Where each arm of a drone enters the central hub, the joint round the tube is open to splashes and grit. This part covers it.

- The arm is a tube 30 mm across its flats, with 10 mm corner radii.
- It leaves the hub through a flat face, at least 56 mm wide, which reaches 22 mm above and below the tube's axis and leans 1° from upright, its lower edge further in.
- On one of the six arms, a shallow recess in the face's top edge, 12 mm wide and centred over the tube, must be covered too.
- It goes on from the tube's hub end, before the arm is fitted, and must stay against the hub through vibration without any fastener.
- Sun, rain and farm chemicals; no load.
- 30,000 a year.

It has to hold itself in place and follow a moulded face, so I make it of rubber. EPDM stands sun and rain. It is compression-moulded with the bore on a core.

The bore is 29.5 mm across flats for a 30 mm tube. That half millimetre of stretch grips the tube, and the matching corners keep it from turning. The hub's face leans 1°, so the collar is pushed home until it tips with the face: 0.23 mm over its 13 mm length, which the stretch allows.

The recess sets the outside. Its far corners lie 22 mm up and 6 mm to the side, 22.8 mm from the axis, so the collar is 46 mm in diameter. The first 2 mm against the hub is a full round, to cover those corners. Beyond it, 36 shallow flutes run to the outer end, open there so that they strip from the mould. The collar is 13 mm long, with a 1.2 mm chamfer on its outer edge.

The part in build123d (millimetres):

```python
"""Collar. Z is the tube's axis and runs outward from the hub's face at z = 0."""

from build123d import *

INNER_AF = 30
INNER_CORNER = 10
COLLAR_D, COLLAR_L, COLLAR_FLUTES, COLLAR_FLUTE = 46, 13, 36, 0.8
RUBBER_GRIP = 0.5
ON_FLOOR = (Align.CENTER, Align.CENTER, Align.MIN)

with BuildPart() as collar:
    Cylinder(COLLAR_D / 2, COLLAR_L, align=ON_FLOOR)
    chamfer(collar.edges().sort_by(Axis.Z)[-1], 1.2)
    with BuildSketch(Plane.XY.offset(2)):
        with PolarLocations(COLLAR_D / 2, COLLAR_FLUTES, 180 / COLLAR_FLUTES):
            RegularPolygon(COLLAR_FLUTE, 4)
    extrude(amount=COLLAR_L, mode=Mode.SUBTRACT)
    with BuildSketch():
        RectangleRounded(INNER_AF - RUBBER_GRIP, INNER_AF - RUBBER_GRIP, INNER_CORNER - RUBBER_GRIP / 2)
    extrude(amount=COLLAR_L, mode=Mode.SUBTRACT)

result = collar.part
```
